- Purpose: the sloping member under a manipulator's arm. It carries the thrust from the arm's support rollers out toward the elbow.
- Datum: the point where its centre line meets the flat face of a vertical strut of 40 mm square tube.
- Far end: a horizontal 40 mm square tube, whose centre line begins 1,000 mm out and 259 mm up. That tube's end is already cut 7.25° off square, to half the angle between the two.
- The strut ends 25 mm below the datum.
- Thrust along the member: up to 15.4 kN, with a 100 kg load at full reach.
- Both ends are closed once it is joined to its neighbours for good.
- Surroundings: damp sheds with cement dust.
- Yearly number: 300.

A rise of 259 mm over 1,000 mm is 14.5°, which makes the centre line 1,033 mm long. The member is a plain strut in compression, so square tube suits it.

I choose 40 × 40 × 4 mm in S355 because both neighbours are 40 mm wide and the walls then line up. Strength doesn't set the size: 15.4 kN over about 550 mm² is 28 MPa, and Euler's buckling load with pinned ends is some 225 kN.

The lower end is sawn at 14.5° to lie flat on the strut. The slanted cut is 41 mm high, so it ends 4 to 5 mm above the strut's foot and leaves a ledge for the weld. The upper end is sawn at 7.25°, the other half of the mitre, so the two tubes meet with equal outlines.

Welding seals both ends, so a 4 mm hole in the underside, near the lower end, lets the hot air out.

The model, in build123d:

```python
"""Brace, drawn lying along X from the datum; in place, its +X end is raised by 14.5 degrees."""

from collections import namedtuple
from math import cos, radians, sin
from build123d import *

Section = namedtuple("Section", "w h wall r")
SQUARE_TUBE = Section(40, 40, 4, 6)
VENT_D = 4
STRUT_X = 135
KINK_X, BRACE_RISE = 1155, 14.5
BRACE_X = STRUT_X + SQUARE_TUBE.h / 2
BRACE_L = (KINK_X - BRACE_X) / cos(radians(BRACE_RISE))
UP = (Align.CENTER, Align.CENTER, Align.MIN)
CUT = Mode.SUBTRACT


def tube_section(tube, x=0):
    """A rectangular hollow section across X."""
    with BuildSketch(Plane.YZ.offset(x)) as section:
        RectangleRounded(tube.w, tube.h, tube.r)
        RectangleRounded(tube.w - 2 * tube.wall, tube.h - 2 * tube.wall, tube.r - tube.wall, mode=CUT)
    return section.sketch


def saw_cut(x, bevel):
    """The plane of a slanted cut through the X axis; its top leans toward +X."""
    return Plane(origin=(x, 0, 0), z_dir=(cos(radians(bevel)), 0, -sin(radians(bevel))))


def drill(d, at, along, depth):
    """A flat-ended hole in the piece that is being built."""
    with Locations(Plane(origin=at, z_dir=along)):
        Cylinder(d / 2, depth, align=UP, mode=CUT)


Z = Vector(0, 0, 1)

with BuildPart() as part:
    extrude(tube_section(SQUARE_TUBE, -SQUARE_TUBE.h), BRACE_L + 2 * SQUARE_TUBE.h)
    split(bisect_by=saw_cut(0, BRACE_RISE), keep=Keep.TOP)
    split(bisect_by=saw_cut(BRACE_L, BRACE_RISE / 2), keep=Keep.BOTTOM)
    drill(VENT_D, (SQUARE_TUBE.h, 0, 0), -Z, SQUARE_TUBE.h)

result = part.part
```
